A mast rail and the tie plate beside it stand parallel, with a gap of 25 mm between them, and something has to bridge that gap. The rail offers the flat back of its web, 180 mm wide. The tie plate reaches at least 74 mm above and below the middle of the joint. It pulls up with as much as 14.3 kN along a line 235 mm behind the middle of the joint, so the joint is twisted as well as sheared. Both neighbours are structural steel. There are six such joints on each truck, and we build 120 trucks a year, which makes 720 pieces.

The gap sets the thickness, so I cut the pad from 25 mm S355 plate, a weldable match for both neighbours. Laser cutting needs no further work on it.

Its outline is sized by the welds. 140 mm across leaves 20 mm of rail web on each side for a fillet, and 110 mm of height leaves 19 mm or more of tie plate above and below. The twist is 14.3 kN x 0.235 m = 3.4 kN m. Round a 140 x 110 mm outline that puts about 115 N on each millimetre of weld at the corners, and the direct pull adds 29. With a 5 mm throat the total is about 29 N/mm².

The corners are rounded to 10 mm so that the weld can run round without a stop. The pad is symmetrical and fits either side, either way up.

CAD program (CadQuery, mm):

```python
"""Cheek pad."""

import cadquery as cq

CHEEK_X = 450
OUTER_X = 425

result = (
    cq.Workplane("XY")
    .box(140, 110, CHEEK_X - OUTER_X, centered=(True, True, False))
    .edges("|Z")
    .fillet(10)
)
```
